The moulded roof of a servo steadies the free end of a fixed gear pin, 1.19 mm in diameter, and slides down over it at assembly, located only to within about 0.05 mm a side. Counting upward from the gears' top face, there must be 0.15 mm of end play, the roof's plastic begins at 0.35 mm in a boss 4.2 mm wide, and the pin ends at 1.95 mm, with a 0.15 mm chamfer. At stall the pin pushes sideways with about 40 N, and the greased steel gear may rub against whatever limits its play; the yearly number is 20,000.

A steel gear would wear into the plastic and the pin would work its hole loose, so I put a brass bush here, turned from bar and moulded into the roof.

The bore is 1.2 mm, a slip fit with 0.01 mm of play, because the roof has to slide down over the pin. A 45-degree lead-in, 0.3 mm deep, catches the pin even when the roof arrives a little to one side.

The head is 2.8 mm across and stands 0.2 mm proud of the plastic, which sets the end play and takes the gear's thrust. The shank goes 1.6 mm into the roof, as far as the pin's end. That leaves 1.5 mm of straight bore, and the pin's chamfer takes 0.15 mm off what bears: 40 N over 1.35 x 1.19 mm is about 25 MPa.

Behind the head is a 2.1 mm waist, then a 2.4 mm collar. The plastic grips behind the collar, with 0.9 mm of boss around it.

The model, in CadQuery:

```python
"""Pin bush, drawn upside down: the origin is in the plastic's face, 0.35 mm above the gears, and +Z points down to them."""

import cadquery as cq

PIN_A_D = 1.2
FLANGE_PROUD, WAIST_L = 0.2, 0.5
ROOF_BUSH_A = dict(bore=PIN_A_D, lead=0.3, head_d=2.8, head_h=FLANGE_PROUD, waist_d=2.1, collar_d=2.4, sunk=1.6)


def bush_shank(sizes):
    """The part of the bush that is moulded into the roof, toward -Z; the plastic closes behind its collar."""
    return (
        cq.Workplane("XY")
        .circle(sizes["waist_d"] / 2)
        .extrude(-WAIST_L)
        .faces("<Z")
        .workplane()
        .circle(sizes["collar_d"] / 2)
        .extrude(sizes["sunk"] - WAIST_L)
    )


sizes = ROOF_BUSH_A

head = cq.Workplane("XY").circle(sizes["head_d"] / 2).extrude(sizes["head_h"])

result = (
    bush_shank(sizes)
    .union(head)
    .faces(">Z")
    .workplane()
    .cskHole(sizes["bore"], sizes["bore"] + 2 * sizes["lead"], 90)
)
```
